Please design the wheel centre for a toy sports car. The same piece serves front and rear, four per car, 800,000 a year. It is the most visible detail from the side and should look like a silver five-spoke alloy wheel.

Take the wheel's outer face as zero and measure inward. The steel axle has a shoulder at 8.6 mm, 2.5 mm across. From there a knurled tip, 2 mm thick and 2.2 mm over the knurl, points outward for 5.6 mm.

The tyre is soft rubber, 35 mm outside and 11.7 mm wide, from 0.3 to 12 mm, with a bore of 25.6 mm before it is stretched. Near the face the bore widens to 26.3 mm between 1.8 and 3.8 mm, and from 0.3 to 1.3 mm it has a recess of 28.7 mm.

The drive gives up to 21 mN m. The tyre must neither creep nor come off in a child's hands.

Spokes, hub and tyre seat are one ABS moulding, drawn along the axle and then sprayed silver.

The seat is 26.4 mm across, so the tyre is stretched by 3 %. Stretch alone might let it creep, so 20 serrations stand 0.4 mm out of the seat just behind the lip and bite into the wider part of the bore. A lip of 28.6 mm fills the tyre's recess and stops it at the face.

The hub ends at 8.6 mm, on the axle's shoulder, which sets the wheel's position. Its bore is 1.98 mm wide and 6 mm deep for the 5.6 mm tip. It stays closed toward the face, so no steel shows.

The disc is 1.4 mm thick. Five windows go right through it, and a raised frame round each gives the spokes their depth. Five dimples near the centre suggest wheel nuts.

The model, in build123d:

```python
"""Rim. The wheel's outer face is z = 0, and inward is -z."""

import cmath
import math
from build123d import *

DRAFT = 0.8
PIN_PRESS = 1.98
TYRE_W = 12.0  # from the wheel's face to the tyre's inner end; the tyre itself starts at 0.3
RIM_R, RIM_LIP_R, SPOKES = 13.2, 14.3, 5


def pair(c):
    return (c.real, c.imag)


def point(axis, u, v, level):
    """(u, v) is (y, z), (x, z) or (x, y) on the plane across that axis; a level is a number or a sloping plane."""
    w = level(u, v) if callable(level) else level
    return Vector({"x": (w, u, v), "y": (u, w, v), "z": (u, v, w)}[axis])


def inset(corners, by):
    """The outline moved inward. A corner is (u, v) or (u, v, radius)."""
    ring = [complex(*c[:2]) for c in corners]
    hand = math.copysign(1, sum((a.conjugate() * b).imag for a, b in zip(ring, ring[1:] + ring[:1])))
    moved = []
    for k, c in enumerate(corners):
        into, out = ring[k] - ring[k - 1], ring[(k + 1) % len(ring)] - ring[k]
        into, out = into / abs(into), out / abs(out)
        bend = into.conjugate() * out
        place = pair(ring[k] + 1j * hand * by * (into + out) / (1 + bend.real))
        moved.append((*place, max(c[2] - by * math.copysign(1, hand * bend.imag), 0.1)) if len(c) > 2 else place)
    return moved


def outline(axis, corners, level):
    """A closed sketch of lines and rounded corners."""
    ring, turns = [complex(*c[:2]) for c in corners], []
    for k, c in enumerate(corners):
        if len(c) == 2:
            turns.append([ring[k]])
            continue
        back, on = ((p - ring[k]) / abs(p - ring[k]) for p in (ring[k - 1], ring[(k + 1) % len(ring)]))
        half = abs(cmath.phase(on / back)) / 2
        reach, crown = c[2] / math.tan(half), c[2] / math.sin(half) - c[2]
        turns.append([ring[k] + back * reach, ring[k] + (back + on) / abs(back + on) * crown, ring[k] + on * reach])
    turns = [[point(axis, *pair(p), level) for p in turn] for turn in turns]
    edges = []
    for turn, following in zip(turns, turns[1:] + turns[:1]):
        edges += [Edge.make_three_point_arc(*turn)] if len(turn) > 1 else []
        edges.append(Edge.make_line(turn[-1], following[0]))
    return Wire(edges)


def between(first, second):
    """The solid ruled between two sketches of the same corners."""
    sides = []
    for a, b in zip(first.order_edges(), second.order_edges()):
        p, q, r, s = a @ 0, a @ 1, b @ 1, b @ 0
        flat = a.geom_type == GeomType.LINE and abs((q - p).cross(s - p).normalized().dot(r - p)) < 1e-7
        sides.append(Face(Wire.make_polygon([p, q, r, s])) if flat else Face.make_surface_from_curves(a, b))
    return Solid(Shell([Face(first), Face(second), *sides])).fix()


def pad(axis, corners, start, end, draft=DRAFT, bevel=None):
    """The sketch extruded from start to end, where it is smaller by its draft or by a bevel."""
    if bevel is None:
        bevel = max((point(axis, *c[:2], end) - point(axis, *c[:2], start)).length for c in corners) * math.tan(math.radians(draft))
    if not bevel and not callable(start) and not callable(end):
        return Solid.extrude(Face(outline(axis, corners, start)), point(axis, 0, 0, end - start))
    return between(outline(axis, corners, start), outline(axis, inset(corners, bevel), end))


def post(axis, at, d, start, end, draft=DRAFT):
    """A round boss, d across at start; without draft, a pin or a hole."""
    place, long = Plane(point(axis, *at, start), z_dir=point(axis, 0, 0, end - start)), abs(end - start)
    if not draft:
        return Solid.make_cylinder(d / 2, long, place)
    return Solid.make_cone(d / 2, d / 2 - long * math.tan(math.radians(draft)), long, place)


def bore(axis, at, d, start, end):
    return post(axis, at, d, start, end, 0)


def lead_in(axis, at, d, mouth, inward):
    """The chamfer at the mouth of a hole."""
    return post(axis, at, d + 0.8, mouth - 0.1 * inward, mouth + 0.45 * inward, 45)


def cut(*solids):
    add(list(solids), mode=Mode.SUBTRACT)


HUB_END, HUB_DEEP, TYRE_SEAT, TYRE_GRIP = -8.6, 6.0, 2.9, 0.4
SERRATIONS = 20

frame = [(1.0, 0), (5.2, -2.9), (10.6, -6.5), (13.5, -3.2), (13.5, 3.2), (10.6, 6.5), (5.2, 2.9)]
window = [(5.6, -1), (9.3, -3.9), (11.6, -2.8), (11.6, 2.8), (9.3, 3.9), (5.6, 1)]
with BuildPart() as rim:
    with BuildSketch(Plane.XZ):
        Polygon((0, -1.3), (RIM_R - 0.8, -1.3), (RIM_R - 0.2, 0), (RIM_LIP_R - 0.3, 0), (RIM_LIP_R, -0.4), (RIM_LIP_R, -1.3), (RIM_R, -1.3), (RIM_R, -1.3 - TYRE_SEAT), (RIM_R - 0.12, -TYRE_W),
                (RIM_R - 1.2, -TYRE_W), (RIM_R - 1.35, -2.7), (2.4, -2.7), (2.28, HUB_END), (0, HUB_END), align=None)
    revolve(axis=Axis.Z)
    tooth = [(RIM_R - 0.4, -0.9), (RIM_R + TYRE_GRIP, -0.3), (RIM_R + TYRE_GRIP, 0.3), (RIM_R - 0.4, 0.9)]
    add([Rot(0, 0, 360 * (k + 0.5) / SERRATIONS) * pad("z", tooth, -1.2, -0.9 - TYRE_SEAT, 0.6) for k in range(SERRATIONS)])
    for k in range(SPOKES):
        turn = Rot(0, 0, 360 * k / SPOKES)
        add(turn * pad("z", frame, -1.4, -0.2, bevel=0.3))
        cut(turn * pad("z", inset(window, -0.5), 0, -2.8, bevel=0.5), turn * post("z", (3.5, 0), 1.5, 0, -0.7, 15))
    cut(bore("z", (0, 0), PIN_PRESS, HUB_END, HUB_END + HUB_DEEP), lead_in("z", (0, 0), PIN_PRESS - 0.3, HUB_END, 1))

result = rim.part
```
